A hardness reading needs 1.0 to 1.1 kg bearing on the specimen, and this weight supplies what the other moving parts lack: the spindle has 72 g, its lock screw 19 g, a guide pin 4 g and the durometer 250 g. It sits on the spindle's Ø11.97 mm shoulder, round a spigot Ø8.94 × 35 mm, and the lock screw's Ø12 mm collar must clamp it from above. A 4 mm dowel, 40 mm long, is pressed in 19 mm ahead of the axis and hangs 29 mm below; a lifter with a 16.5 mm flat top pushes up from below, 18.5 mm behind the axis, and a hand lever passes 32.5 mm from the axis. Indoor use with damp hands; 1,000 per year.

The other parts come to 345 g, so the weight may be 0.655 to 0.755 kg. I aim near the top, at about 0.75 kg, because a lighter durometer then still makes the full kilogram.

The diameter has limits on both sides. The lifter reaches out to 26.8 mm from the axis and must lie wholly under the weight, and the lever passes at 32.5 mm. A 29 mm radius suits both. At Ø58 mm in steel, the mass then asks for a height of 37 mm. That is 2 mm more than the spigot, so the screw's collar bears on the weight and not on the spigot.

It is turned from free-cutting bar with a 9 mm bore, countersunk below so that it seats on the spindle's shoulder. The dowel's socket is 3.98 mm wide and 11 mm deep; its floor sets how far the pin hangs down. Chrome keeps the surface clean and the mass steady.

The model, in OpenSCAD:

```openscad
// Weight.

$fn = 192;

EDGE = 0.5;  // usual chamfer
PRESS = 0.02;
GUIDE_Y = -19;
WEIGHT_D = 58;
WEIGHT_H = 37;
SPIGOT_BORE = 9;
GUIDE_D = 4;
GUIDE_SOCKET = 11;
eps = 0.01;

module body() {
    r = WEIGHT_D / 2;
    bore_r = SPIGOT_BORE / 2;
    rotate_extrude()
        polygon([
            [bore_r + EDGE, 0],
            [r - EDGE, 0],
            [r, EDGE],
            [r, WEIGHT_H - EDGE],
            [r - EDGE, WEIGHT_H],
            [bore_r, WEIGHT_H],
            [bore_r, EDGE]
        ]);
}

module weight() {
    difference() {
        body();
        translate([0, GUIDE_Y, -eps])
            cylinder(d = GUIDE_D - PRESS, h = GUIDE_SOCKET + eps);
    }
}

weight();
```
